When a vacuum chamber is vented, two magnets keep its aluminium door shut. Each needs something on the door to pull on, and that is this part.

The door's sealing face is the datum. A pocket in it is 66 mm long and 16 mm wide with round ends, 3.2 mm deep, with two M3 threads 16 mm either side of its middle. Opposite the middle sits a 20 mm round magnet, behind 1.5 mm of aluminium. With the chamber vented, the door rests 1.2 mm away from the chamber's face; under vacuum the two faces meet, and nothing may stand proud between them.

Each magnet should pull with about 20 N, so that the door opens with one hand. The place lies outside the vacuum seal, at up to 70 °C, in plain view when the door is open, and is wiped with alcohol. Two per machine, 60 a year.

The part has to be magnetic and stay free of rust in view. Stainless 430 is both; 304 would hardly be attracted. It is laser-cut from 3 mm sheet, countersunk and polished.

At 3 mm it lies 0.2 mm below the sealing face, so the door closes on its own metal and not on the strike. The magnet then works across 1.5 + 0.2 + 1.2 = 2.9 mm when the door is vented.

It measures 50 x 14 mm, with corners of 2 mm. That fills the straight part of the pocket, with 1 mm free on each side.

The M3 screws are countersunk, as raised heads would hit the chamber. At 16 mm from the middle, their heads begin 12.6 mm out, beyond the magnet's 10 mm radius, so the magnet faces unbroken steel. Pulled with 20 N between screws 32 mm apart, the strip sees 160 N mm / 21 mm³ = 8 MPa.

The model, in CadQuery:

```python
"""Strike. Its back lies on the pocket's floor at z = 0, 3.2 mm below the door's sealing face; z points to the chamber."""

import cadquery as cq

SIDES = (-1, 1)
CLEAR = {3: 3.4, 4: 4.5, 5: 5.5, 6: 6.6, 8: 9}
STRIKE_L = 50
STRIKE_W = 14
STRIKE_T = 3
STRIKE_SCREW = 16


def countersunk(plate, d, top, at):
    """Through holes for ISO 10642 heads in a plate from z = 0 to top."""
    head = 1.12 * d
    return (
        plate.copyWorkplane(cq.Workplane("XY", origin=(0, 0, top)))
        .pushPoints(at)
        .cskHole(CLEAR[d], 2 * head, 90)
    )


strike = (
    cq.Workplane("XY")
    .box(STRIKE_W, STRIKE_L, STRIKE_T, centered=(True, True, False))
    .edges("|Z")
    .fillet(2)
)
strike = countersunk(strike, 3, STRIKE_T, [(0, s * STRIKE_SCREW) for s in SIDES])

result = strike
```
